Two upright side walls close the air box that feeds a boiler's burners, with fan air inside at up to 35 mbar. Measure outward from the boiler's flat steel skin, and up and down from the middle of a horizontal stiffening beam that crosses it. The box's front plate begins 1,175 mm out; its top and floor, each 6 mm thick, have their inner faces 2,250 mm above and below. The beam must run through unbroken: it reaches 410 mm out, its clips reach up to 185 mm above and below, and it slides as the hot wall grows. A folded plate bridges it, with its inner faces 470 mm out and 344 mm above and below. Two channels that carry the wall's cladding run through the same gap, centred 250 mm above and below, each 50 mm high and reaching 175 mm out. The box is outdoors. Make 24 a year.

A single flat plate closes the whole side, so there is no seam to leak between the upper and lower parts of the box. It is cut from S235 plate and welded all round.

Pressure sets the thickness. Taken as a strip 1,175 mm wide and free to turn at its edges, the plate bends with 0.0035 × 1,175² / 8 = 604 N mm per mm. At 6 mm that gives 100 MPa, and the welded edges bring it lower. At 4 mm it would be 227 MPa, almost at yield.

A notch of 470 × 688 mm lets the stiffening beam pass. It follows the inner faces of the bridge plate, and leaves 60 mm beyond the beam and about 160 mm above and below its clips, and 69 mm beyond the cladding channels, so nothing rubs as the wall grows.

The plate is 4,512 mm high and so covers the edges of top and floor for an outside weld.

The model, in CadQuery:

```python
"""Windbox side. Notched to bridge the buckstay."""

import cadquery as cq

BELT_Z = 4500
BURNER_Z = (3200, 5800)
WINDBOX_HALF = 950
WINDBOX_DEPTH = 1175
WINDBOX_T = 6
WINDBOX_BRIDGE = 470

WINDBOX_TOP, WINDBOX_WAIST = BURNER_Z[1] - BELT_Z + WINDBOX_HALF, BURNER_Z[1] - BELT_Z - WINDBOX_HALF

side = cq.Workplane("XY").box(
    WINDBOX_DEPTH, 2 * (WINDBOX_TOP + WINDBOX_T), WINDBOX_T, centered=(False, True, False)
)
notch = cq.Workplane("XY").box(
    WINDBOX_BRIDGE, 2 * (WINDBOX_WAIST - WINDBOX_T), WINDBOX_T, centered=(False, True, False)
)

result = side.cut(notch)
```
